A dog in the base of a hand press catches a ratchet and holds the head between strokes. A thumb must be able to free it.

Measured from the dog's own 12 mm pin:
- The ratchet turns about an axis 94 mm ahead and 11 mm below. Its ledges are radial, 34 mm wide, between 77.6 and 80 mm radius, with 0.6 mm root radii. They are caught 30° above the horizontal.
- Thrust: 10.6 kN.
- The bay between the base's walls is 38 mm wide.
- A coil spring, 7 mm outside and 0.7 mm wire, stands 19 mm behind the pin in a pocket whose floor is 21 mm below it. About 20 mm is its working length.
- The rear wall's top is 5 mm below the pin, and the wall ends 26 mm behind it.
- Without load, thumb pressure must clear the teeth fully.
- 2,000 a year.

The thrust should run nearly straight from tooth to pin, so the dog is a short, stout strut with a tail. It is 42CrMo4, investment-cast, with a reamed bore and an induction-hardened tip. It is 34 mm wide to use the whole ledge. The hub is 36 mm wide, which steadies the dog in the bay and keeps the bearing pressure to 10.6 kN / (12 × 36) = 25 MPa.

The tip's face lies flat on the ledge. Its 0.65 mm edge radius fits the tooth's root. The ledge's reaction passes 7 to 8 mm ahead of the pin's centre and turns the dog further in, so load cannot throw it out.

The tail reaches 41.5 mm back, 15.5 mm past the wall, where a thumb finds it. Its underside is 4.5 mm above the wall and allows about 10° of turn. That moves the tip some 6 mm out of teeth 2.4 mm deep. A 4 mm stud under the tail keeps the spring in place.

The model, in FreeCAD:

```python
"""Dog."""

import math

import FreeCAD as App
import Part
from FreeCAD import Vector

DECK = 44
BAY = 38
MAIN = Vector(120, 38, 0)
DOG = Vector(214, 49, 0)  # dog pin (y, z)
DOG_SPRING_Y = 233
HUB_W = BAY - 2
PIN_D = 12
TOOTH_STEP = 2.8
TOOTH_R = 80
TOOTH_H = 2.4
TOOTH_LAND = 0.5
TOOTH_ROOT = 0.6
TOOTH_W = 34
DOG_ANGLE = 30
DOG_TAIL = 4.5


def polar(radius, angle):
    return turned((radius, 0), angle)


def turned(point, angle):
    x, y = point
    c, s = math.cos(math.radians(angle)), math.sin(math.radians(angle))
    return Vector(x * c - y * s, x * s + y * c, 0)


def bearing(v):
    return math.degrees(math.atan2(v.y, v.x))


def acos(value):
    return math.degrees(math.acos(round(value, 12)))


def upright(v):
    return Vector(0, v.x, v.y)


def band(*circles):
    """The outline drawn anticlockwise round circles (x, y, radius); a negative radius is a hollow, 0 a corner."""
    following = circles[1:] + circles[:1]
    runs = []
    for (ax, ay, ra), (bx, by, rb) in zip(circles, following):
        a, b = Vector(ax, ay, 0), Vector(bx, by, 0)
        step = b - a
        out = polar(1, bearing(step) - acos((ra - rb) / step.Length))
        runs.append((a + out * ra, b + out * rb))
    edges = []
    for (a, b), (c, _), (x, y, r) in zip(runs, runs[1:] + runs[:1], following):
        edges.append(Part.LineSegment(upright(a), upright(b)).toShape())
        if (c - b).Length > 1e-6:
            centre = Vector(x, y, 0)
            middle = centre + polar(abs(r), bearing(b + c - centre * 2))
            edges.append(Part.Arc(upright(b), upright(middle), upright(c)).toShape())
    return Part.Face(Part.Wire(edges))


NOTCH = bearing(Vector(TOOTH_H, TOOTH_R * math.radians(TOOTH_STEP - TOOTH_LAND), 0))  # between a ledge and the slope under it


def notch(angle, radius):
    """The centre of a circle that lies in the notch under a ledge."""
    return turned((TOOTH_R - TOOTH_H + radius / math.tan(math.radians(NOTCH / 2)), -radius), angle)


DOG_SEAT = DECK + DOG_TAIL - DOG.y  # underside of the dog's tail


def dog_casting():
    """About its pin; when it is home, its face lies flat on a ledge."""
    r = TOOTH_ROOT + 0.05
    tip = MAIN - DOG + notch(DOG_ANGLE, r)
    heel = tip + polar(4.8, DOG_ANGLE - NOTCH - 6)
    back = tip + turned((7.5, r - 3), DOG_ANGLE)
    outline = band(
        (tip.x, tip.y, r),
        (heel.x, heel.y, 0),
        (0, 0, 10.5),
        (14, DOG_SEAT - 3, -3),
        (38, DOG_SEAT + 3.5, 3.5),
        (10, 19, -10),
        (back.x, back.y, 3),
    )
    body = outline.translated(Vector(-TOOTH_W / 2, 0, 0)).extrude(Vector(TOOTH_W, 0, 0))
    hub = Part.makeCylinder(9.5, HUB_W, Vector(-HUB_W / 2, 0, 0), Vector(1, 0, 0))
    # keeps the spring
    peg = Part.makeCylinder(2, 3, Vector(0, DOG_SPRING_Y - DOG.x, DOG_SEAT), Vector(0, 0, -1))
    return body.fuse(hub).fuse(peg)


bore = Part.makeCylinder(PIN_D / 2, 2 * HUB_W, Vector(-HUB_W, 0, 0), Vector(1, 0, 0))

result = dog_casting().cut(bore).removeSplitter()
Part.show(result)
```
